Pallets of 1,360 kg ride on driven rollers. This is the roller's shell.

Datum is the roller's axis and the middle of its length.

- Two frame webs stand 1,220 mm apart. The bearing's inner ring stands 6 mm beyond each end of the shell, and the roller needs 3 mm of end play.
- The bearings are pressed in: 58 mm outside diameter, 22 mm deep.
- Two or three chain sprockets with a 63.9 mm bore slide over one end and are welded on, within 80 mm of that end.

A pallet spans eight rollers. On an uneven pallet four may carry it all, 3.3 kN each, at worst in the middle. The chain drive gives up to 120 N m. Steel nails and wooden runners rub on the surface in a dry hall. Number needed: 360 a year.

The webs set the length: 1,220 less two noses of 6 mm and 3 mm of play gives 1,205 mm. The sprocket bore sets the outside, standard precision tube of 63.5 mm.

With 3.3 kN in the middle, the bending moment is 1.0 kN m. A 3 mm wall has a section modulus of 8,240 mm³, so the stress is about 122 MPa. S355 leaves a factor of nearly three. The drive's torque adds only about 7 MPa of shear.

The tube is sawn to length. Welding the sprockets distorts the end, so the bearing seats are ground afterwards, to 58 mm over a depth of 23 mm. That leaves a wall of 2.75 mm, where the bending moment is small. Zinc plating comes after the welding, with the seats masked.

CAD program (CadQuery, mm):

```python
"""Roller tube."""

import cadquery as cq

SIDES = (-1, 1)
ROLLER_D = 63.5
ROLLER_WALL = 3
ROLLER_L = 1205
ROLLER_SEAT = (58, 23)


def make_roller_tube():
    tube = (
        cq.Workplane("XY")
        .circle(ROLLER_D / 2)
        .circle(ROLLER_D / 2 - ROLLER_WALL)
        .extrude(ROLLER_L / 2, both=True)
    )
    for s in SIDES:
        seat = (
            cq.Workplane("XY", origin=(0, 0, s * ROLLER_L / 2))
            .circle(ROLLER_SEAT[0] / 2)
            .extrude(-s * ROLLER_SEAT[1])
        )
        tube = tube.cut(seat)
    return tube


result = make_roller_tube()
```
